This is the body of a small electric motor. It holds the stator and joins both ends. Datum: front joint face z = 0, shaft axis x = y = 0, rear negative, y up.

- Front flange: spigot 91 x 6; four M6 screws at (±26.5, ±43), 13.5 deep; 3 mm dowel at (43, −26.5), 4 deep
- Steel stator: 88 outside, z −11 to −39, 8.6 N m peak; round key 2 x 10 at radius 44.25, 255°, from z −9.5
- Winding behind it: 83 across, to z −48
- Rear shield: 81 rim, seated at z −58; M4 on a 71 circle at 0, 90, 180 and 270°; earth screw M4 at 25°
- Cover: joint z −80, spigot 82 x 5.5, M4 at (±43, ±26.5)
- Two cable sockets on top: x ±19, z −60, openings 16, M2.5 on a 19.8 square
- M8 screw heads, 13 across, pass at (±40.7, ±40.7)
- Stay within 100 square; about 90 °C; water jets
- 2,000 a year

Every cross-section wants the same square body, so I saw it from a 6063-T6 extrusion. At 2,000 a year a profile die is far cheaper than a casting tool.

The body is 98 square. R8 reliefs at the corners clear the M8 heads and still leave 5.3 mm of wall round the stator; the flats leave 5.

The stator's seat is bored 0.1 under size and shrunk on. That stresses the wall to 70,000 × 0.1 / 88 = 80 MPa at most. At 90 °C aluminium outgrows steel by about 0.07, so a key hole drilled from the front backs the grip. A step to 85 stops the stator and clears the winding.

The profile has five inner ribs. Boring from both ends removes them except for lugs 7 mm long, which carry the shield's screws and the earth screw. The dowel's hole is 3.3: the 91 register centres the flange, and the dowel only clocks it.

The model, in CadQuery:

```python
"""Housing. z = 0 is its front face.

The places along the shaft in STACK_FRONT, KEY_AT, LUG_FRONT, SOCKET_AT and SHIELD_AT count from the flange's mounting face, which lies FLANGE_T in front of that; the code adds FLANGE_T to them."""

import math
import cadquery as cq

FLANGE_T = 23
TIE_AT = (26.5, 43)  # the four M6 screws that hold the flange to the housing
SPIGOT_D = 91
SPIGOT_L = 6
DOWEL = (3, 10)  # clocks the flange
DOWEL_AT = (43, -26.5)
DOWEL_IN = 6  # pressed so far into the flange
DOWEL_HOLE = 3.3  # in the housing: the register alone centres the flange, so the dowel has room
LEAD = 0.5  # lead-in chamfers
SHEET = 0.35
LAYERS = 80
STACK = LAYERS * SHEET
STACK_FRONT = -34
STACK_BACK = STACK_FRONT - STACK
STATOR_D = 88
STATOR_KEY = (2, 10)  # a round key between housing and stator: diameter, length
KEY_AT = (44.25, 255, -32.5)  # radius, angle, front
KEY_PLAY = 0.05  # in the housing; twice that in the notch of a segment
BODY = 98
BODY_FLAT = 65
BODY_RELIEF_R = 8  # leaves room for the mounting bolts
BODY_EDGE_R = 1
HOUSING_L = 80
RAW_BORE = 79  # as extruded
LUG_R = 4.5
LUG_CIRCLE = 71
LUG_ANGLES = (0, 90, 180, 270)
EARTH_ANGLE = 25
LUG_FRONT = -74
SHRINK = 0.1  # interference on the stator
SEAT_LEAD = 2.5  # the length of the cone that leads the stator in
WINDING_BORE = 85
REAR_BORE = 82
COVER_SCREW_AT = (43, 26.5)
SOCKET_AT = (19, -83)  # to each side, along the shaft
SOCKET_OPENING = 16
SHIELD_AT = -81
SHIELD_D = 81
SHIELD_T = 5
BASE_HOLES = 19.8  # the square of holes that M23 flange sockets are sold with, on a 28 circle
METRIC = {2.5: (0.45, 2.9), 3: (0.5, 3.4), 4: (0.7, 4.5), 5: (0.8, 5.5), 6: (1, 6.6)}
TIE_TAP = (6, 15.5, 18)
COVER_TAP = (4, 9.5, 12)
SOCKET_TAP = (2.5, 5.7, 6.4)
DRILL_POINT = 140


def tan(degrees):
    return math.tan(math.radians(degrees))


def polar(radius, degrees):
    return radius * math.cos(math.radians(degrees)), radius * math.sin(math.radians(degrees))


def corners(x, y):
    return [(x, y), (-x, y), (-x, -y), (x, -y)]


TIE_HOLES = corners(*TIE_AT)
LUG_HOLES = [polar(LUG_CIRCLE / 2, a) for a in LUG_ANGLES]
EARTH_HOLE = polar(LUG_CIRCLE / 2, EARTH_ANGLE)
COVER_HOLES = corners(*COVER_SCREW_AT)
SOCKET_HOLES = corners(BASE_HOLES / 2, BASE_HOLES / 2)
KEY_HOLE = polar(*KEY_AT[:2])
KEY_HOLE_DEPTH = STATOR_KEY[1] - KEY_AT[2] - FLANGE_T


def revolved(points):
    """A round piece about the z axis; points are (radius, z)."""
    return cq.Workplane("XZ").polyline(points).close().revolve(360, (0, 0, 0), (0, 1, 0))


def drilled(d, depth, point=DRILL_POINT):
    """A blind hole down from z = 0, with the drill's point."""
    return revolved([(0, 0), (d / 2, 0), (d / 2, -depth), (0, -depth - d / 2 / tan(point / 2))])


def tapped(d, thread, depth):
    """A blind tapped hole down from z = 0."""
    return drilled(d - METRIC[d][0], depth).union(cq.Workplane("XY").circle(d / 2).extrude(-thread))


def placed(tool, points, plane="XY"):
    """Copies of a tool at points of a plane."""
    return cq.Workplane(plane).pushPoints(points).eachpoint(lambda loc: tool.val().moved(loc), True)


def body_outline(size, flat, edge_r):
    """The square with relieved corners that housing and cover share."""
    return (
        cq.Workplane("XY")
        .rect(size, flat)
        .extrude(-HOUSING_L)
        .union(cq.Workplane("XY").rect(flat, size).extrude(-HOUSING_L))
        .edges("|Z")
        .filter(lambda e: max(abs(e.Center().x), abs(e.Center().y)) < flat / 2 + 0.1)
        .fillet(BODY_RELIEF_R)
        .edges("|Z")
        .filter(lambda e: max(abs(e.Center().x), abs(e.Center().y)) > size / 2 - 0.1)
        .fillet(edge_r)
    )


def housing_hollow():
    """The extrusion's five inner ribs are bored away but for the lugs that carry the shield and the earth screw."""
    hollow = cq.Workplane("XY").circle(RAW_BORE / 2).extrude(-HOUSING_L)
    lug = cq.Workplane("XY").center(LUG_CIRCLE / 2 + LUG_R, 0).slot2D(4 * LUG_R, 2 * LUG_R).extrude(-HOUSING_L)
    for angle in (*LUG_ANGLES, EARTH_ANGLE):
        hollow = hollow.cut(lug.rotate((0, 0, 0), (0, 0, 1), angle))
    return (
        hollow.edges("|Z")
        .filter(lambda e: math.hypot(e.Center().x, e.Center().y) > RAW_BORE / 2 - 0.01)
        .fillet(1.5)
    )


def housing_front_bore():
    """(radius, z) from the front face: flange register, stator seat with its lead, room for the end turns."""
    register, seat, room = SPIGOT_D / 2, (STATOR_D - SHRINK) / 2, WINDING_BORE / 2
    step, stop = -SPIGOT_L - LEAD, STACK_BACK + FLANGE_T
    return [(register + 0.4, 0), (register, -1), (register, step), (seat, step - SEAT_LEAD), (seat, stop), (room, stop), (room, LUG_FRONT + FLANGE_T)]


def housing_rear_bore():
    """(radius, z) from the rear face: the cover's register, then the shield's with its lead."""
    seat = SHIELD_AT + FLANGE_T
    mouth = seat - SHIELD_T - LEAD
    return [(REAR_BORE / 2 + 0.4, -HOUSING_L), (REAR_BORE / 2, 1 - HOUSING_L), (REAR_BORE / 2, mouth - 1), (SHIELD_D / 2, mouth), (SHIELD_D / 2, seat)]


rear = cq.Plane(origin=(0, 0, -HOUSING_L), xDir=(1, 0, 0), normal=(0, 0, -1))
top = cq.Plane(origin=(0, BODY / 2, SOCKET_AT[1] + FLANGE_T), xDir=(1, 0, 0), normal=(0, 1, 0))
sockets = [(side * SOCKET_AT[0], 0) for side in (-1, 1)]

housing = body_outline(BODY, BODY_FLAT, BODY_EDGE_R).cut(housing_hollow())
for bore in (housing_front_bore(), housing_rear_bore()):
    housing = housing.cut(revolved([(0, bore[0][1]), *bore, (0, bore[-1][1])]))

housing = (
    housing.cut(placed(tapped(*TIE_TAP), TIE_HOLES))
    .cut(placed(drilled(STATOR_KEY[0] + KEY_PLAY, KEY_HOLE_DEPTH, 118), [KEY_HOLE]))
    .cut(placed(drilled(DOWEL_HOLE, DOWEL[1] - DOWEL_IN + 1.5), [DOWEL_AT]))
    .cut(placed(tapped(*COVER_TAP), COVER_HOLES, rear))
    .cut(cq.Workplane("XY").pushPoints([*LUG_HOLES, EARTH_HOLE]).circle(4 / 2).extrude(-HOUSING_L))
    .cut(cq.Workplane(top).pushPoints(sockets).circle(SOCKET_OPENING / 2).extrude(-20))
    .cut(placed(tapped(*SOCKET_TAP), [(sx + x, sy + y) for sx, sy in sockets for x, y in SOCKET_HOLES], top))
)

result = housing
```
